- Outer side wall of a countertop food machine; it also holds a lifting grip.
- Datum: x from the machine's middle, y rearward, z from the counter. Outer face at x −180.
- Neighbouring covers meet it along (y, z): (56, 14), (56, 120), (−96, 282), (−96, 460), and at y 250 behind.
- Above, a rim at z 460 with 4.1 mm pins, 5 long, at x −170, y −70, 75 and 220.
- In front, tongues 3.4 × 2.4, 5.5 long, point rearward at x −170.5: (56, 95) and (−96, 303).
- Below, a base plate with its underside at z 15; M4 threads at x −169, y 82, 153 and 224.
- Grip: snaps into 89 × 31 in 1 mm sheet, centred at y 102, z 296; lifts 180 N.
- A turning pulley, 43 mm, at y −92, z 352, reaches x −168 with its end screw.
- Wiped with wet cloths daily. 2,000 a year.

Wet cloths and the grip's 180 N point to stainless sheet; the grip's snaps want it 1 mm thick. It is laser cut, deburred, folded inward on every side and brushed. The folds keep most cut edges from a hand, but not all: they stop 8 to 12 mm short of the corners, and at the two lower corners and along the lower fold's inner side a hand under the machine can touch the bare edge. So all edges are deburred before folding.

The lower fold, 20 mm wide, lies under the base plate. When someone lifts at the grip, this fold takes the plate up with it, and the three screws only keep it in place.

Top and front need no screws. The panel is offered up 7 mm low and 6.5 mm back, then pushed up and forward onto pins and tongues. The slots are long for that: 13 mm at the top, 11 mm in the 15 mm front folds. For service the rear cover comes off first, which makes room for the 6.5 mm, and then the three lower screws.

The front fold would touch the pulley's end, so it is notched over 60 mm there; 8 mm of it remain. The front edge is folded in three straight lengths, with reliefs where they meet.

The part in FreeCAD (millimetres):

```python
"""Left panel."""

import FreeCAD as App
import Part
from FreeCAD import Vector
from math import sin, tan

HALF_WIDTH = 180
SKIRT_Z = 14
SEAM_Z = 460
SEAM_GAP = 0.3
PANEL_T, PANEL_FRONT, PANEL_STEP, PANEL_REAR, KNEE_LOW, KNEE_HIGH = 1, -96, 56, 250, 120, 282
GRIP_AT = (102, 296)
GRIP_CUT = (89, 31)
PANEL_FOLD = 15
TONGUE_X = 170.5
TONGUE_SIZE = (3.4, 2.4)
TONGUE_Z = (95, 303)
RIM_PINS = [(170, y) for y in (-70, 75, 220)]
ROLLER_Z = 352
SIDE_SCREWS = [(169, y) for y in (82, 153, 224)]
M4 = 4
CLEAR = {M4: 4.5}
SIDES = (-1, 1)

X, Y, Z = Vector(1, 0, 0), Vector(0, 1, 0), Vector(0, 0, 1)
SIDE = App.Placement(Vector(), App.Rotation(Y, Z, X, "ZXY"))  # (y, z), heights along +x
FRONT = App.Placement(Vector(), App.Rotation(X, Z, Vector(0, -1, 0), "ZXY"))  # (x, z), heights along -y


def profile(*corners):
    """A face through the corners (a, b) or (a, b, radius)."""
    points, marks = [Vector(c[0], c[1], 0) for c in corners], []
    for k, (corner, point) in enumerate(zip(corners, points)):
        if len(corner) < 3 or corner[2] <= 0:
            marks.append([point])
            continue
        back = (points[k - 1] - point).normalize()
        ahead = (points[(k + 1) % len(points)] - point).normalize()
        half, r = back.getAngle(ahead) / 2, corner[2]
        middle = (back + ahead).normalize()
        marks.append([point + back * (r / tan(half)), point + middle * (r / sin(half) - r), point + ahead * (r / tan(half))])
    edges = []
    for mark, following in zip(marks, marks[1:] + marks[:1]):
        if len(mark) == 3:
            edges.append(Part.Arc(*mark).toShape())
        if (following[0] - mark[-1]).Length > 1e-6:
            edges.append(Part.LineSegment(mark[-1], following[0]).toShape())
    return Part.Face(Part.Wire(edges))


def oblong(x0, x1, y0, y1, r=0):
    return [(x0, y0, r), (x1, y0, r), (x1, y1, r), (x0, y1, r)]


def centred(at, size, r=0):
    return oblong(at[0] - size[0] / 2, at[0] + size[0] / 2, at[1] - size[1] / 2, at[1] + size[1] / 2, r)


def pad(corners, start, end, on=App.Placement()):
    """The outline extruded from start to end."""
    face = profile(*corners).translated(Vector(0, 0, start))
    return face.extrude(Vector(0, 0, end - start)).transformed(on.toMatrix())


def flange(sheet, corner, out, up, width, height, t):
    """Folds a flange at a sheet's edge, inside radius t, with a relief at each end. corner: the middle of the sharp outer edge."""
    on, r = App.Placement(corner, App.Rotation(out, up, out.cross(up), "ZXY")), 2 * t
    room = [pad(oblong(-r, t, -t, r), -width / 2, width / 2, on)]
    for side in SIDES:
        room.append(pad(oblong(-r - t / 2, t, -0.1, t + 0.1), side * width / 2, side * (width / 2 + t), on))
    fold = pad([(-r, 0), (0, 0, r), (0, height), (-t, height), (-t, t, t), (-r, t)], -width / 2, width / 2, on)
    return sheet.cut(room).fuse(fold).removeSplitter()


side = -1

t, x = PANEL_T, side * HALF_WIDTH
inward = Vector(-side, 0, 0)
side_outline = [(PANEL_STEP, SKIRT_Z), (PANEL_REAR, SKIRT_Z), (PANEL_REAR, SEAM_Z), (PANEL_FRONT, SEAM_Z), (PANEL_FRONT, KNEE_HIGH), (PANEL_STEP, KNEE_LOW)]

panel = pad(side_outline, x, x - side * t, SIDE)
panel = panel.cut(Part.makeBox(3, 370, 470 - (SEAM_Z - SEAM_GAP), Vector(x + side, -110, SEAM_Z - SEAM_GAP)))
panel = flange(panel, Vector(x, (PANEL_STEP + PANEL_REAR) / 2, SKIRT_Z), Vector(0, 0, -1), inward, PANEL_REAR - PANEL_STEP - 16, 20, t)
panel = flange(panel, Vector(x, PANEL_REAR, 237), Y, inward, 425, 12, t)
panel = flange(panel, Vector(x, 75, SEAM_Z - SEAM_GAP), Z, inward, 326, 16, t)
for a, b in (((PANEL_FRONT, SEAM_Z), (PANEL_FRONT, KNEE_HIGH)), ((PANEL_FRONT, KNEE_HIGH), (PANEL_STEP, KNEE_LOW)), ((PANEL_STEP, KNEE_LOW), (PANEL_STEP, SKIRT_Z))):
    start, end = Vector(x, *a), Vector(x, *b)
    out = (end - start).normalize().cross(X)
    panel = flange(panel, (start + end) * 0.5, out, inward, round((end - start).Length) - 22, PANEL_FOLD, t)

cuts = [pad(centred((side * TONGUE_X, z + 3.5), (TONGUE_SIZE[0] + 0.4, 11), 0.5), 1 - y, -y - 2, FRONT) for y, z in zip((PANEL_STEP, PANEL_FRONT), TONGUE_Z)]
# room for the roller's pulley
cuts.append(pad(centred((PANEL_FOLD - HALF_WIDTH, ROLLER_Z), (14, 60), 3), 1 - PANEL_FRONT, -PANEL_FRONT - 2, FRONT))
cuts.append(pad(centred(GRIP_AT, GRIP_CUT, 2), x + side, x - side * 2, SIDE))
cuts += [Part.makeCylinder(CLEAR[M4] / 2, 3, Vector(side * a, b, SKIRT_Z - 1)) for a, b in SIDE_SCREWS]
cuts += [pad(centred((side * a, b - 4), (5, 13), 2.5), SEAM_Z - 3, SEAM_Z + 1) for a, b in RIM_PINS]
for tool in cuts:
    panel = panel.cut(tool)

result = panel.removeSplitter()
Part.show(result)
```
